A polypropylene wet bench needs a wall between its work space and the 200 mm service chase behind; 20 are built a year. With x from the bench's middle and z from the floor, in mm, it joins side panels 1,180 apart, a ceiling with its underside at z 1,760, a 10 thick divider that starts at x 190, a tank basin right of it with its underside at z 550, and a deck left of it with its underside at z 880, below which the cupboard must stay open to the chase. Through it pass a 200 exhaust duct at (0, 1,205), 25 water pipes at z 590 and x 250, 320 and 555, and two cables in grommets for 8 mm holes at (-510, 1,091) and (578, 1,091), while an M5 hose barb at (250, 1,130) senses the exhaust's suction; the front is splashed daily with water and dilute chemicals.

The wall has to keep the work space's water and fumes out of the chase, yet leave the cupboard open to it. It is one sheet of 10 mm polypropylene, 1,180 x 1,210 mm, so no seam of its own lies behind the wet work. PP resists the dilute chemicals and can be hot-gas welded to the rest of the cabinet. Routing cuts the outline and every hole flat on the table.

A piece 780 x 330 mm is missing at the lower left, so that valves and tubes under the deck can be reached from the chase. The cut ends at x 190 and z 880. The wall therefore still covers the rear edges of the divider and the deck, where they are welded. Its inside corner keeps the cutter's 4 mm radius.

Plastic pipe is made to plus limits, so the duct gets a 202 mm hole and the water pipes 25.4 mm. Each pipe lies against one side of its hole and the weld fills the rest. The cable holes are 8 mm, and the barb's hole is tapped M5.

The model, in build123d:

```python
"""Back wall, laid flat about its own middle: x is the bench's, y is the height less 1,155, and the front looks toward +z."""

from build123d import *

WALL = 10  # polypropylene sheet
CORNER = 4  # inside corner that the router leaves
HALF = 600
INSIDE = HALF - WALL
BASE = 60  # skirt over the floor
TOP = BASE + 2000
RIM = BASE + 885
DECK = RIM - 55
CEILING_Z = TOP - 300
DIVIDER_X = 190
PIPE_HOLE = {25: 25.4, 50: 50.8, 125: 126.4, 200: 202}  # PP pipe is made to plus limits only, DIN 8077
RIGHT_RAIL_Z = 550
PIPE = (25, 3.5)  # PP-H pipe
DUCT = (200, 6)
DUCT_Z = 1205
RINSER_Y = 242
HEADER_X = 555
FEED_Z = 590
FEEDS = {"spray": (HEADER_X, RINSER_Y), "fill": (320, 330), "holding": (250, 700)}  # where each feed pipe turns up
CURTAIN_CABLES, CABLE_HOLE = ((-510, 1091), (578, 1091)), 8
EXHAUST_TAP = (250, 1130)
BACK_WALL = (-INSIDE, INSIDE, RIGHT_RAIL_Z, CEILING_Z)
CUT = Mode.SUBTRACT


def middle(span):
    return (span[0] + span[1]) / 2, (span[2] + span[3]) / 2


def extent(span):
    return span[1] - span[0], span[3] - span[2]


def own(span, z=0):
    """The sketch plane on which a panel, drawn in the cabinet's coordinates, lies about its own middle."""
    u, v = middle(span)
    return Plane(origin=(-u, -v, z))


def area(span, radius=0, mode=Mode.ADD):
    with Locations(middle(span)):
        if radius:
            RectangleRounded(*extent(span), radius, mode=mode)
        else:
            Rectangle(*extent(span), mode=mode)


def holes(places, d):
    with Locations(*places):
        Circle(d / 2, mode=CUT)


def pipe_holes(places, d):
    """The pipe is located by one side of its hole, and the weld fills the rest."""
    holes([(u, v + (PIPE_HOLE[d] - d) / 2 - 0.1) for u, v in places], PIPE_HOLE[d])


with BuildPart() as wall:
    with BuildSketch(own(BACK_WALL)):
        area(BACK_WALL)
        area((-HALF, DIVIDER_X, BASE, DECK - WALL), CORNER, CUT)  # the cupboard opens into the chase
        pipe_holes([(0, DUCT_Z)], DUCT[0])
        pipe_holes([(x, FEED_Z) for x, _ in FEEDS.values()], PIPE[0])
        holes([EXHAUST_TAP], 5)
        holes(CURTAIN_CABLES, CABLE_HOLE)
    extrude(amount=WALL)

result = wall.part
```
